Eight coils are wound in place on a small stator. This piece covers the stack's front end, shapes the coil ends and guides the wires between coils. Heights are from the stack's end.

- Poles: eight, 45 degrees apart, stems 1.9 mm wide, bore 11 mm, yoke flats 8.7 mm from the axis.
- Slot films, 0.2 mm thick, line both sides of each stem and stand 0.25 mm out of the stack. Beyond 8.0 mm from the axis they are cut back, 1.6 mm into the slot.
- Each coil has 39 turns of 0.2 mm wire, laid by a 0.6 mm needle that needs a 1 mm lane.
- Six wires link coils across the front and must not sag inward.
- End cap: hub of 5.9 mm radius inside; walls 8.8 mm from the axis, 9.2 mm on the four slanted sides; floor at 3.4 mm.
- Winding up to 130 °C.
- 50,000 a year.

One moulding does the work of eight coil formers. An octagonal wall, 0.6 mm thick and 2.2 mm high, joins them and runs on as tongues 1.5 mm into the slots, where the films are cut back. With 0.05 mm of play to the iron, the tongues locate the piece.

Over each stem lies a saddle 2.3 mm wide, the stem plus two films, with rounded edges for the wire. Its narrower neck stands on the iron and leaves 0.35 mm of height for the films' ears. Flanges up to 4.2 mm wide hold the coils off the bore. Their hollow faces lie at 6 mm radius, clear of the cap's hub. Between neighbours a 1 mm lane stays open for the needle.

Eight hooks, two on each slanted wall, hold the linking wires outside, where the cap has most room. They end at 2.9 mm, 0.5 mm below its floor. PA6 fills these thin walls; its ageing near 130 °C has to be tested.

CAD program (CadQuery, mm):

```python
"""Front insulator."""

import cadquery as cq

FRAME = 20
POLES = 8
BORE_D = 11
YOKE_IN = 8.7  # from the axis to the yoke's inner flats
STEM_W = 1.9  # width of each pole's iron stem
WALL = 0.6
SLOT_PLAY = 0.05  # from the insulators to the iron
LINER_T = 0.2
LINER_PROUD = 0.25  # its ears stand out of the stack, under the saddles and flanges
LINER_PLAY = 0.1  # at each end
TONGUE_L = 1.5  # the outer wall runs on into each slot, and locates the insulator on the yoke and the stems
TONGUE_LEAD_IN = 0.3
FLANGE_H = 2.2
FLANGE_W = 4.2
FLANGE_R = 6  # from the axis to its hollow face, clear of the caps' hubs
SADDLE_H = 0.7
SADDLE_R = 0.3
NEEDLE_LANE = 1  # free between the flanges and out to the wall, for a winding needle of 0.6
HOOK_AT = 2.5  # from the middle of each slanted wall of the front insulator
HOOK_W = 0.8
HOOK_H = 0.7
HOOK_R = 0.25
COIL_IN = 6.5  # from the axis
POLE_ANGLE = 360 / POLES
WALL_OUT = YOKE_IN - SLOT_PLAY
COIL_OUT = WALL_OUT - WALL
SADDLE_W = STEM_W + 2 * LINER_T
NECK_H = LINER_PROUD + LINER_PLAY


def turned(body, angle):
    return body.rotate((0, 0, 0), (0, 0, 1), angle)


def octagon(to_flat, height):
    return cq.Workplane("XY").polygon(POLES, 2 * to_flat, circumscribed=True).extrude(height)


def bobbin():
    """Eight coil formers in one ring; nothing stands in the slots between the bore and the outer wall."""
    outward = (False, True, False)
    saddle = (  # the saddle that the wire turns over
        cq.Workplane("XY", origin=(COIL_IN, 0, NECK_H))
        .box(COIL_OUT - COIL_IN, SADDLE_W, SADDLE_H - NECK_H, centered=outward)
        .edges("|X and >Z")
        .fillet(SADDLE_R)
    )
    neck = (  # its neck stands on the stem, between the liners' ears
        cq.Workplane("XY", origin=(BORE_D / 2, 0, 0))
        .box(COIL_OUT - BORE_D / 2, STEM_W - 2 * SLOT_PLAY, NECK_H, centered=outward)
    )
    flange = (
        cq.Workplane("XY", origin=(BORE_D / 2, 0, NECK_H))
        .box(COIL_IN - BORE_D / 2, FLANGE_W, FLANGE_H - NECK_H, centered=outward)
        .edges("|X and >Z")
        .fillet(WALL)
    )
    lane = cq.Workplane("XY").box(COIL_OUT, NEEDLE_LANE, FLANGE_H, centered=outward)
    former = (
        saddle.union(neck)
        .union(flange)
        .cut(cq.Workplane("XY").circle(FLANGE_R).extrude(FLANGE_H))
        .cut(turned(lane, POLE_ANGLE / 2))
        .cut(turned(lane, -POLE_ANGLE / 2))
    )

    # tongues
    tongues = octagon(WALL_OUT, -TONGUE_L)
    stem = cq.Workplane("XY").rect(2 * FRAME, STEM_W + 2 * SLOT_PLAY).extrude(-TONGUE_L)
    for i in range(POLES // 2):
        tongues = tongues.cut(turned(stem, i * POLE_ANGLE))
    tongues = tongues.faces("<Z").edges().chamfer(TONGUE_LEAD_IN)

    ring = tongues.union(octagon(WALL_OUT, FLANGE_H)).cut(
        octagon(COIL_OUT, TONGUE_L + FLANGE_H).translate((0, 0, -TONGUE_L))
    )
    for i in range(POLES):
        ring = ring.union(turned(former, i * POLE_ANGLE))
    return ring


insulator = bobbin()
hooks = (  # hooks that hold the links between coils out on the wall
    cq.Workplane("XY", origin=(COIL_OUT + WALL / 2, 0, FLANGE_H))
    .pushPoints([(0, HOOK_AT), (0, -HOOK_AT)])
    .box(WALL, HOOK_W, HOOK_H, centered=(True, True, False))
    .edges("|Z")
    .fillet(HOOK_R)
)
for i in range(1, POLES, 2):
    insulator = insulator.union(turned(hooks, i * POLE_ANGLE))

result = insulator
```
